Please design the side wall of a glazing robot's equipment bay; one shape should serve both sides, 400 a year.

Coordinates are x forward from the steering axis and z up from the floor. The wall stands on the deck (z 205), from a rear bulkhead with its foot at x 491, leaning back 10.5°, to a front bulkhead at x 1270. A bracket 10 mm thick lies on the deck from x 1015 to 1215 and passes under the wall.

The removable hood is an arc about (340, -950). Above the wall its underside is at radius 1,709, and its skirt overlaps the outside down to 1,672. M6 hood screws enter from outside at (413, 731) and (1232, 477).

Inside hang a 5 kg pump shelf, M6 at (654, 484) and (746, 484); a valve, M6 at (592, 616); and a battery buffer, M6 at (801, 326), pushing 300 N. A cable grommet for a 10 mm hole sits at (1159, 250). Expect rain.

The loads are small, so the wall is one flat 4 mm plate of S235, laser-cut and welded to deck and bulkheads. With no folds, the same blank fits left and right.

The rear edge follows the bulkhead's 10.5° lean. The top is an arc of radius 1,700 about the hood's centre: 9 mm below the hood's underside, and 28 mm behind its skirt, so rain has to climb to get in. A notch from x 1014 to 1216, up to z 216, clears the bracket by 1 mm all round. Left open, that gap would let rain run in along the bracket at deck level without climbing, so it is filled with sealant over the top and down both ends, on both sides of the robot, after painting.

The hood comes off for service with the bay full, so its two screws need captive threads. Those holes are drilled 8.7 mm for M6 self-clinching nuts. Shelf, valve and buffer have their own threads and are screwed from outside, through 6.6 mm holes. The cable's hole is 10 mm.

CAD program (CadQuery, mm):

```python
"""Side panel, drawn flat: x runs forward from the steering axis, y is the height above the floor (the brief's z), and z is the thickness."""

from math import cos, radians, sin, tan
import cadquery as cq

panel_t = 4
plate_t = 10
clear = {3: 3.4, 4: 4.5, 5: 5.5, 6: 6.6, 8: 9, 10: 11, 12: 13.5, 16: 17.5}
clinch = {4: (5.4, 7.9, 2), 6: (8.7, 11, 4)}  # self-clinching nuts: hole, body, height
deck_top = 205
body_front = 1270
bulkhead_foot = 491
bulkhead_lean = 10.5
bulkhead_length = 592
hood_centre = (340, -950)
panel_r = 1700
hood_screw_r, hood_screw_angles = 1683, (2.5, 32)
shelf_screws, valve_screw, buffer_screw = [(654, 484), (746, 484)], (592, 616), (801, 326)
leg_pivot = (1115, 362)
lug_half = 100
leg_switch_at = (58, 140)
switch_lead = (250, 10)


def turned(point, angle, about=(0, 0)):
    """A point of a link that is turned by angle and has its origin at about."""
    c, s = cos(radians(angle)), sin(radians(angle))
    return (about[0] + c * point[0] - s * point[1], about[1] + s * point[0] + c * point[1])


def on_hood(radius, angle):
    return turned((0, radius), -angle, hood_centre)


def make_side_panel():
    notch = (leg_pivot[0] - lug_half - 1, leg_pivot[0] + lug_half + 1, deck_top + plate_t + 1)  # the gap of 1 round the bracket is filled with sealant after painting
    top = deck_top + bulkhead_length
    hood = cq.Workplane("XY").center(*hood_centre).circle(panel_r).extrude(panel_t)
    return (
        cq.Workplane("XY")
        .polyline([(bulkhead_foot, deck_top), (notch[0], deck_top), (notch[0], notch[2]), (notch[1], notch[2]), (notch[1], deck_top), (body_front, deck_top),
                   (body_front, top), (bulkhead_foot - bulkhead_length * tan(radians(bulkhead_lean)), top)])
        .close()
        .extrude(panel_t)
        .intersect(hood)
        .faces(">Z").workplane(origin=(0, 0, 0))
        .pushPoints([on_hood(hood_screw_r, a) for a in hood_screw_angles])
        .hole(clinch[6][0])
        .faces(">Z").workplane(origin=(0, 0, 0))
        .pushPoints([*shelf_screws, valve_screw, buffer_screw])
        .hole(clear[6])
        .faces(">Z").workplane(origin=(0, 0, 0))
        .pushPoints([switch_hole])
        .hole(switch_lead[1])
    )


switch_spot = turned((-leg_switch_at[0], 0), leg_switch_at[1])  # a switch on the bracket, from the middle of the bracket's length; its cable's hole has the same x
switch_hole = (round(leg_pivot[0] + switch_spot[0]), switch_lead[0])

result = make_side_panel()
```
